Two servo leads, each 2.2 mm thick, follow a lift carriage through 189 mm of travel, and this part must anchor them on the carriage so that a tug doesn't reach the servos. It sits on a 40 mm wide upright plate under the heads of four M3 screws that also hold a guide block, at ±6.1 mm vertically and ±14.8 mm across from the block's centre, and the leads have to be held to one side of that plate, clear of its front face. A beam's top edge lies 24 mm below the block's centre; the leads weigh well under 1 N, use is indoors, and 300 are needed a year.

Leads threaded out through one hole and back through a second make a half turn, but friction there only cuts a tug to about a fifth (e^(0.5π) = 4.8, at a friction coefficient of 0.5), and slack leads slip through. So a 2.5 mm cable tie must be drawn tight round both leads on the turn between the holes. With its head it is too thick to follow them into a grommet's 6 mm bore, so a tug from either side stops at the wall. For this the part needs a small wall with two holes, standing off the plate.

An angle from 2.28 mm 5052-H32, cut by laser and bent once, gives that. The existing four screws hold its foot, so it adds none. The foot is 48 mm long and reaches past the plate's edge, which puts the wall 28 mm from the block's centre. The nearest screw heads stay about 6 mm clear of the bend.

The wall is 27 mm high. Its two 9 mm holes stand 20 mm apart and 17 mm off the plate, each with 5.5 mm of metal to the edge. They take rubber grommets, because a laser-cut edge would chafe leads that move.

At 40 mm wide, the part ends 4 mm above the beam.

The model, in CadQuery:

```python
"""Cable bracket. Its foot sits under the heads of the guide block's screws, and its wall takes the servo leads' loop.

As mounted, x is vertical and z points forward from the plate; the block's centre is at x = 0, y = 28.
"""

from math import cos, radians, sin
import cadquery as cq

CELL = 48
FLAT_WIDTH = 40
SHEET, BEND_RADIUS = 2.28, 2.3  # bent brackets
SCREW_HOLE = 3.5
SLOT_OUTER = 16
RING_FAR, RING_NEAR = SLOT_OUTER * cos(radians(22.5)), SLOT_OUTER * sin(radians(22.5))
GLIDE_HOLES = [(x, y) for x in (-RING_NEAR, RING_NEAR) for y in (-RING_FAR, RING_FAR)]
LEAD_HOLES, LEAD_HOLE = [(-10, 17), (10, 17)], 9  # in the cable bracket


def bent_angle(length, foot, upright):
    """A sheet angle along x: the foot's underside on z = 0 toward +y, the upright's back on y = 0."""
    return (
        cq.Workplane("YZ")
        .polyline([(0, 0), (foot, 0), (foot, SHEET), (SHEET, SHEET), (SHEET, upright), (0, upright)])
        .close()
        .extrude(length / 2, both=True)
        .edges(cq.selectors.NearestToPointSelector((0, SHEET, SHEET)))
        .fillet(BEND_RADIUS)
        .edges(cq.selectors.NearestToPointSelector((0, 0, 0)))
        .fillet(BEND_RADIUS + SHEET)
        .edges("(|Z and >Y) or (|Y and >Z)")
        .fillet(3)
    )


length = FLAT_WIDTH
foot = CELL
upright = 27
in_foot = (
    cq.Workplane("XY")
    .pushPoints([(x, 28 + y) for x, y in GLIDE_HOLES])
    .circle(SCREW_HOLE / 2)
    .extrude(SHEET, both=True)
)
in_upright = cq.Workplane("XZ").pushPoints(LEAD_HOLES).circle(LEAD_HOLE / 2).extrude(SHEET, both=True)

result = bent_angle(length, foot, upright).cut(in_foot).cut(in_upright)
```
